On each flank of a drone, one bracket holds three antennas on a 50 mm carbon tube that lies level. A satellite antenna of 25 g, with a 29 mm base and an M6 stud 6 mm long, must point straight up. Two radio whips of 18 g, with 13 mm bases and M6 studs 7 mm long, must hang straight down. Their cables turn inward along the tube 14 mm from the antennas' centre plane, so the bracket must stay short of that. It can be slid on over the tube's open end during assembly, and it must not scratch or crush the tube. Expect rain, sun, vibration and 6 g on landing. We need 200 a year.

The antennas weigh 61 g together, so even at 6 g the load is under 4 N and shape matters more than strength. One piece with a ring, an upright seat and a hanging block would be awkward to mill and too few to mould, so I print it in PA12 powder. Nylon is also kind to the carbon.

The ring is 24 mm long, 12 mm each side of the centre plane, with a 4 mm wall. One side is slit by 2 mm, and a single 2.9 mm tapping screw through a small lug draws it tight. The upper seat is a 24 mm round post, 32 mm above the tube's axis. The lower block ends 42 mm below the axis and spaces the whips 20 mm apart, which leaves 7 mm between their bases. All three seats take melted-in M6 brass inserts, because antennas get swapped and threads in nylon would wear. Their holes are 8 mm wide, the usual size for M6 inserts, because 7 mm would be about 1 mm too tight; buy inserts whose maker asks for that hole. That still leaves 4 mm of nylon round the whips' inserts.

The upper seat has only 7 mm of nylon over the tube, so its hole, drawn 9 mm deep, opens into the bore. The insert there must be no longer than 6 mm. Melt it in flush before the bracket goes onto the tube, and trim the bore clean, so that neither brass nor squeezed-out nylon bears on the carbon.

The part in CadQuery (millimetres):

```python
"""Antenna clamp."""

import cadquery as cq

TUBE_D = 50
SLIT = 2
ANTENNA_SEAT = 32
WHIP_Y = 10
WHIP_SEAT = -42
CLEAR = {3: 3.4, 4: 4.5, 5: 5.5, 6: 6.6, 8: 8.5}
PILOT_HOLE = 2.3  # for 2.9 mm screws in plastic
SIDES = (1, -1)

r = TUBE_D / 2
clamp = (
    cq.Workplane("YZ")
    .circle(r + 4)
    .extrude(12, both=True)
    .union(cq.Workplane("XY").circle(12).extrude(ANTENNA_SEAT))
    .union(cq.Workplane("XY").rect(20, 2 * WHIP_Y + 16).extrude(WHIP_SEAT))
    .union(cq.Workplane("XY", origin=(0, -r - 5, 0)).box(16, 12, 16))
    .cut(cq.Workplane("YZ").circle(r).extrude(20, both=True))
    .cut(cq.Workplane("XY", origin=(0, -r - 5, 0)).box(30, 20, SLIT))
)

screw = cq.Workplane("XY", origin=(0, -r - 7, 0))
clamp = clamp.cut(screw.circle(CLEAR[3] / 2).extrude(20))
clamp = clamp.cut(screw.circle(PILOT_HOLE / 2).extrude(-8))

# M6 heat-set inserts
clamp = clamp.cut(
    cq.Workplane("XY", origin=(0, 0, ANTENNA_SEAT)).circle(4).extrude(-9)
).cut(
    cq.Workplane("XY", origin=(0, 0, WHIP_SEAT))
    .pushPoints([(0, s * WHIP_Y) for s in SIDES])
    .circle(4)
    .extrude(9)
)

result = clamp
```
